A turbine's stator ring sits in a casing groove that is 2 mm wider than the ring. Steam presses the ring onto the downstream shoulder. With the steam off, something on the upstream side has to keep it close to that shoulder, with only about 0.1 mm of play.

Grooves differ slightly, so the fitter trims each spacer by hand on site. If heat or dirt closes the gap, the spacer should give way before the ring or the casing is harmed. There are six per ring, 144 a year.

Each spacer goes into a reamed hole in the ring's upstream face, 8 mm in diameter and 10 mm deep. It must not work loose, and it sees steam at up to 150 C.

The spacer has to be the weakest thing in the groove and easy to file, so it is a plain pin of S235, turned from rod.

It is 12 mm long: 10 mm in the ring and 2 mm proud, which fills the gap before the fitter takes off about 0.1 mm. The shank is knurled to 8.04 mm. That gives 0.04 mm of interference in the reamed hole, enough to hold without glue or thread. The inner end tapers over its last 1.5 mm to start it straight, which leaves about 8.5 mm of full shank to grip.

The outer end has a 0.5 mm chamfer, which leaves a face about 7 mm across. The chamfer lies wholly outside the ring, so it costs no grip in the hole. Trimming removes metal only from a small face. That face yields at about π × 3.5² × 235 ≈ 9 kN, so an overtight pin flattens.

The model, in build123d:

```python
"""Crush pin. Its outer face lies at z = 0; the tapered end, at the top, goes into the ring."""

from build123d import *

CRUSH_D = 8
CRUSH_DEPTH = 10
CRUSH_PROUD = 2
CRUSH_GRIP, CRUSH_CHAMFER, CRUSH_LEAD = 0.04, 0.5, 1.5  # the shank is knurled

r, top = (CRUSH_D + CRUSH_GRIP) / 2, CRUSH_DEPTH + CRUSH_PROUD
with BuildPart() as pin:
    with BuildSketch(Plane.XZ):
        Polygon((0, 0), (r - CRUSH_CHAMFER, 0), (r, CRUSH_CHAMFER), (r, top - CRUSH_LEAD), (r - CRUSH_CHAMFER, top), (0, top), align=None)
    revolve(axis=Axis.Z)

result = pin.part
```
